An angle sensor reads a small magnet on the end of a motor shaft. Design the piece that carries the magnet.

Measure from the shaft's end face, rearward positive.

- Shaft: steel, 7.98 mm across, with a flat 3.5 mm from the axis over its last 5 mm.
- Magnet: a disc 10 mm across and 2.5 thick, magnetised across its diameter. Its outer face must lie at 4.5.
- Sensor: fixed on the axis, with its face at 5.5. It tolerates 0.3 mm off centre in all, and the fixed parts may use 0.1 of that. Clipped pins near it reach down to 5.8.
- Around it: a fixed 30 mm bore, fitted after the hub and its fastening. In front: a fixed wall at -6.

It turns at 3,000 rpm at about 90 °C. The magnet must keep its angle to the shaft, and the steel shaft must not draw off too much of its field. 20,000 a year.

The hub must be true to the shaft and must not disturb the field, so I turn it from 6061-T6, which is not magnetic.

It is 15 mm across and 9.5 mm long. An 8 mm bore, 5 mm deep, slides onto the shaft. Then comes a 2 mm web, which holds the magnet off the steel, and a pocket 10.05 mm across and 2.5 mm deep. The magnet is glued in and ends flush, at 4.5 mm. The play is 0.01 mm on the shaft and 0.025 mm in the pocket, measured on the radius, a small part of what the sensor allows.

A 3.4 mm hole through the web lets air out when the magnet goes in. The magnet then shuts it, and when the hub goes onto the shaft, the air leaves along the shaft's flat.

One M3 thread enters the bore from the side, halfway along it. Its set screw presses on the shaft's flat, which fixes the angle. From the flat to the hub's surface is 4 mm, so an M3 x 4 screw ends flush and nothing sticks out as it turns. Thread lock keeps it from working loose. It is of stainless steel, which is hardly magnetic, because it sits to one side and only 3 mm from the magnet.

CAD program (CadQuery, mm):

```python
"""Encoder hub. Its front face lies on z = 0, 5 mm ahead of the shaft's end face, and z points to the rear.

X_HUB, X_SHAFT_END and X_ENCODER_MAGNET are stations along the motor; the shaft's end face is at 77."""

import cadquery as cq

X_HUB = 72
X_SHAFT_END = 77
LEAD_IN = 0.4
HUB_D, HUB_BORE, HUB_WEB, HUB_VENT, HUB_POCKET_D, HUB_SCREW_AT = 15, 8, 2, 3.4, 10.05, 2.5
ENCODER_MAGNET_T = 2.5
X_ENCODER_MAGNET = X_SHAFT_END + HUB_WEB
HUB_SCREW = (3, 4, 3, 0, 1.5)


def turned(*points):
    """A half section (radius, z), to be revolved about z."""
    return cq.Workplane("XZ").polyline(points).close()


HUB_BORE_L, HUB_SEAT = X_SHAFT_END - X_HUB, X_ENCODER_MAGNET - X_HUB
HUB_L = HUB_SEAT + ENCODER_MAGNET_T


def hub_outline():
    r = HUB_D / 2
    return [(r - LEAD_IN, 0), (r, LEAD_IN), (r, HUB_L - LEAD_IN), (r - LEAD_IN, HUB_L)]


def hub_bore():
    return [(HUB_BORE / 2 + 0.3, 0), (HUB_BORE / 2, 0.3), (HUB_BORE / 2, HUB_BORE_L), (HUB_VENT / 2, HUB_BORE_L)]


def hub_pocket():
    return [(HUB_POCKET_D / 2 + 0.3, HUB_L), (HUB_POCKET_D / 2, HUB_L - 0.3), (HUB_POCKET_D / 2, HUB_SEAT), (HUB_VENT / 2, HUB_SEAT)]


hub = turned(*hub_outline(), *hub_pocket(), *hub_bore()[::-1]).revolve(360, (0, 0, 0), (0, 1, 0))
screw_hole = cq.Workplane("YZ").moveTo(0, HUB_SCREW_AT).circle(HUB_SCREW[0] / 2).extrude(HUB_D)

result = hub.cut(screw_hole)
```
